A furnace lid of 1.5 mm steel sheet turns on three hinges. Each hinge is screwed to a plate inside the skin, and the sheet around that plate needs relief.

- When someone pushes the open lid, a hinge passes on up to 650 N, 26 mm from its screws. Two of these parts share each hinge.
- The plate is 5 mm thick and 22 mm high. Its middle lies 16 mm up the skin from the rim, and the rim is 1.5 mm above the tube's axis.
- The skin's inside leans inward by 12° and, 31 mm above the axis, runs into an arch of 211.9 mm radius centred 13.4 mm below the axis.
- The heater's casing has a radius of 161 mm about the axis, and its lip reaches 6 mm above it.
- 360 a year.

650 N at 26 mm is 17 N m. Spread over the width of an 80 mm plate, 1.5 mm skin has a section of only 30 mm³ and would see some 560 MPa, so it would yield. The load has to enter an edge-on rib that follows the arch.

Each rib is a curved band 22 mm deep, laser-cut from 3 mm S235 and welded to plate and skin. A notch 5 mm deep lets it sit over the plate. It is open at the rib's foot and some 18 mm long, with 1 mm to spare at its upper end; the plate's lowest 5 mm stand out below the rib. At the notch 17 mm of depth remain: 8.5 N m on 3 × 17² / 6 = 145 mm³ gives 59 MPa.

The rib starts 10 mm above the axis, 4 mm clear of the casing's lip, and ends 115 mm above it, well into the arch. Here the curved skin is stiff enough to take the load over. Its inner edge stays clear of the casing.

The part in OpenSCAD (millimetres):

```openscad
// Lid rib. Leads a hinge's load from the plate behind it up into the arch.

$fn = 360;

SHEET = 1.5;  // painted steel
HEAVY = 3;  // the rib's thickness
PAD = 5;  // welded plates
BODY_W = 430;
SEAM = 1.5;  // each rim from the split plane
LID_H = 200;
LID_LEAN = 12;
LID_R = (BODY_W / 2 * cos(LID_LEAN) - (LID_H - SEAM) * sin(LID_LEAN)) / (1 - sin(LID_LEAN));
LID_CENTRE = LID_H - LID_R;
HINGE_W = 80;
LEAF_SCREW_UP = 16;
HINGE_PAD_L = HINGE_W;
HINGE_PAD_EDGE = 11;
HINGE_RIB_W = 22;
LID_RIB_Z = [10, 115];

function polar(r, angle, centre = [0, 0]) = centre + r * [cos(angle), sin(angle)];

// A place on the lid's straight skirt, measured up from its rim, with y pointing out.
module on_skirt(up, out = 0) {
    translate([0, BODY_W / 2, SEAM])
        rotate([LID_LEAN, 0, 0])
            translate([0, out, up])
                children();
}

// The lid's cross-section, taken in from its outside.
module arch(inset = 0) {
    half = BODY_W / 2 - inset / cos(LID_LEAN);
    sweep = 180 - 2 * LID_LEAN;
    steps = ceil($fn * sweep / 360);
    polygon(concat(
        [[half, SEAM]],
        [for (i = [0 : steps]) polar(LID_R - inset, LID_LEAN + sweep * i / steps, [0, LID_CENTRE])],
        [[-half, SEAM]]
    ));
}

low = LID_RIB_Z[0];
high = LID_RIB_Z[1];

module rib() {
    difference() {
        rotate([90, 0, 90])
            linear_extrude(HEAVY, center = true)
                intersection() {
                    difference() {
                        arch(SHEET);
                        arch(SHEET + HINGE_RIB_W);
                    }
                    translate([0, low])
                        square([BODY_W, high - low]);
                }
        on_skirt(LEAF_SCREW_UP, -SHEET)
            cube([HINGE_PAD_L, 2 * PAD, 2 * HINGE_PAD_EDGE + 2], center = true);
    }
}

rib();
```
